In a toy arm's forearm, this sliding part takes the push of a small water cylinder, passes it to a pair of levers and is sent back by a coil spring. Measured from the elbow shaft, the cylinder rod ends in a button 9 mm across and 2 mm thick with its front face at 45 mm, on a neck 4.4 mm wide; the levers are 3 mm plates centred 9.8 mm to each side, with windows 4.3 mm wide at 43 mm; the spring, 11.4 mm inside and 26.5 mm long as fitted, bears on a fixed wall at 74.5 mm, and that 3 mm wall has a guide slot of 10.3 × 3.3 mm. From this position the part travels 5.7 mm back and 13.2 mm forward under up to 57 N, and 3,000 are made a year.

The guide slot and the lever windows suit a flat strip, so this is 3 mm MDF, laser-cut. A T-slot open to the rear takes the rod's button sideways-on, so the rod can both push and pull without a fastener.

Behind the spring the strip is 16.2 mm wide, which just passes between the levers. At 50 mm it steps down to 10 mm, and the spring sits on that step. The narrow tongue runs inside the coil and keeps it straight. It reaches 85 mm, so its tip is still in the guide when the strip is fully back.

Two tabs, 4 mm wide, stick out into the lever windows. Each takes 28.5 N at 1.7 mm from its root: 28.5 × 1.7 / 8 mm³ = 6 MPa, against the board's 23.

The step's place is set by the web that joins each side to the tongue, between the T-slot's front at 45.05 mm and the step. The tab's force acts 4.8 mm outside it. With the step at 48 mm, where a spring 26.5 mm long would put it, the web would be 2.95 mm deep: 28.5 × 4.8 / 4.35 mm³ = 31 MPa, and the strip could break there at the full 57 N. At 50 mm the web is 4.95 mm deep: 28.5 × 4.8 / 12.25 mm³ = 11 MPa. The 3.45 mm walls beside the T-slot are then the most loaded, at 19 MPa.

This leaves the spring 24.5 mm as fitted, and 11.3 mm when the strip is fully forward. The spring's designer is asked to make it 2 mm shorter when free, so that it keeps its force.

The model, in CadQuery:

```python
"""Spring strip. Takes the grip rod's button and carries the return spring."""

import cadquery as cq

T = 3  # MDF, 2.8 to 3.2 as measured; the tongue's slot, the tabs' reach and the rear edge follow it, the T-slot's width stays
H = T / 2
PLAY = 0.3
LEAD = 0.6  # lead-in radius on tabs
FLAT = cq.Plane(origin=(0, 0, -H))
BUTTON_D = 9
BUTTON_T = 2
NECK_W = 4.4
GRIP_ROD_END = 45
SPRING_X = 50  # leaves a web 4.95 deep before the T-slot, which carries the tabs' load
LEVER_Y = 9.8
LEVER_TAB_W = 4
SPRING_TAB_X = GRIP_ROD_END - BUTTON_T
SPRING_GUIDE_W = 10
STRIP_W = 16.2


def about(middle, size=T):
    return middle - size / 2, middle + size / 2


def bar(xs, width, r=0):
    """A flat bar from xs[0] to xs[1], centred on the X axis, its upright edges rounded by r."""
    body = (
        cq.Workplane(FLAT)
        .center((xs[0] + xs[1]) / 2, 0)
        .rect(xs[1] - xs[0], width)
        .extrude(T)
    )
    return body.edges("|Z").fillet(r) if r else body


def button_slot(end):
    """A T-slot, open toward -X, for a button whose face lies at end."""
    head = bar((end - BUTTON_T - 0.05, end + 0.05), BUTTON_D + PLAY)
    return head.union(bar((end - 8, end), NECK_W + PLAY))


rear = GRIP_ROD_END - BUTTON_T - T

spring_guide = (
    cq.Workplane(FLAT)
    .polyline([
        (GRIP_ROD_END, -SPRING_GUIDE_W / 2),
        (83, -SPRING_GUIDE_W / 2),
        (85, -3),
        (85, 3),
        (83, SPRING_GUIDE_W / 2),
        (GRIP_ROD_END, SPRING_GUIDE_W / 2),
    ])
    .close()
    .extrude(T)
    .edges("|Z")
    .edges("not <X")
    .fillet(LEAD)
)

result = (
    bar((rear, SPRING_X), STRIP_W, r=LEAD)
    .union(spring_guide)
    .union(bar(about(SPRING_TAB_X, LEVER_TAB_W), 2 * (LEVER_Y + H), r=LEAD))
    .cut(button_slot(GRIP_ROD_END))
    .cut(bar((54, 72), T, r=1))
)
```
